Design the large gear that drives the hollow input sleeve of a robot's base reducer.

- The pinion has 24 teeth, module 2.5, 20 degrees, and runs 185 mm from the sleeve's axis.
- The sleeve is 110.02 mm in diameter. Its 120 mm collar is the datum. The inner ring of a 110 x 140 mm ball bearing sits 31 mm above it, and the gear must fill the space between the two.
- A parallel key 8 x 7 x 25 mm lies in the sleeve, 4 mm deep, midway between collar and bearing.
- Peak torque is 224 N m in both directions, at up to 760 rpm, in grease.
- The housing leaves a room 330 mm across, from 6 mm below the collar's face to 31 mm above it.
- Play in the teeth shows at the tool, so keep it small.
- 1,000 a year.

Centre distance and module fix the teeth: 2 x 185 / 2.5 - 24 = 124. The tips reach 315 mm, which leaves 7.5 mm to the housing all round.

At 224 N m the teeth carry 224 / 0.155 = 1,445 N. On a 22 mm face that is about 540 MPa of contact stress before any load factors. The arm reverses all day, so I take 16MnCr5, hobbed, case-hardened and ground, which leaves a wide margin against pitting. Wear would open the play. Hardening can warp a ring this wide by a tenth of a millimetre, about as much as the 0.12 mm by which its teeth are thinned for play, so the flanks are ground last, true to the finished bore.

The hub is 31 mm long and fills the space from collar to bearing ring, so the gear can't move along the sleeve. Above the teeth it is 122 mm across, which keeps it off the bearing's outer ring. The bore is ground to 110 mm after hardening, for a light press fit that centres the teeth. The key takes 224 / 0.055 = 4,070 N on 3 x 17 mm, or 80 MPa.

The part in CadQuery (millimetres):

```python
"""Centre gear."""

import math
import cadquery as cq

LEAD = 0.5  # lead-in chamfer
KEY = {4: (4, 2.5, 1.8), 5: (5, 3, 2.3), 6: (6, 3.5, 2.8), 8: (7, 4, 3.3), 10: (8, 5, 3.3)}  # DIN 6885: height, depth in shaft and in hub


def polar(r, angle):
    return r * math.cos(math.radians(angle)), r * math.sin(math.radians(angle))


J1_MODULE, J1_TEETH = 2.5, (24, 124)
CENTRE_GEAR_Z, CENTRE_GEAR_WIDTH, SLEEVE_D, CENTRE_BEARING_Z = 331, 22, 110, 362

BACKLASH = 0.12


def toothed(module, teeth):
    """The outline of involute teeth of 20 degrees, with a tooth on +x."""
    pitch = module * teeth / 2
    base, root, tip = pitch * math.cos(math.radians(20)), pitch - 1.25 * module, pitch + module + 0.1

    def half(r):
        pressure, nominal = math.acos(min(1, base / r)), math.radians(20)
        return math.degrees((math.pi * module / 2 - BACKLASH) / (2 * pitch) + math.tan(nominal) - nominal - math.tan(pressure) + pressure)

    profile = cq.Workplane("XY").moveTo(*polar(root, -half(root)))
    for k in range(teeth):
        middle = 360 * k / teeth
        if k:
            profile = profile.lineTo(*polar(root, middle - half(root)))
        profile = (
            profile.threePointArc(polar(pitch, middle - half(pitch)), polar(tip, middle - half(tip)))
            .lineTo(*polar(tip, middle + half(tip)))
            .threePointArc(polar(pitch, middle + half(pitch)), polar(root, middle + half(root)))
        )
    return profile.close()


CENTRE_HUB = CENTRE_BEARING_Z - CENTRE_GEAR_Z
CENTRE_HUB_D = 122
SLEEVE_KEY = (8, 25)

hub = cq.Workplane("XY").circle(CENTRE_HUB_D / 2).extrude(CENTRE_HUB).edges(">Z").chamfer(LEAD)

gear = (
    cq.Workplane("XY")
    .circle(J1_MODULE * (J1_TEETH[1] + 2) / 2)
    .extrude(CENTRE_GEAR_WIDTH)
    .edges("%CIRCLE")
    .chamfer(LEAD)
    .union(hub)
    .faces(">Z")
    .workplane()
    .hole(SLEEVE_D)
    .edges(cq.selectors.RadiusNthSelector(0))
    .chamfer(LEAD)
)

keyway = cq.Workplane("XY").box(
    SLEEVE_D / 2 + KEY[SLEEVE_KEY[0]][2], SLEEVE_KEY[0], CENTRE_HUB, centered=(False, True, False)
)
gear = gear.cut(keyway)

# the hub lies inside the root circle
gear = gear.intersect(toothed(J1_MODULE, J1_TEETH[1]).extrude(CENTRE_HUB))

result = gear
```
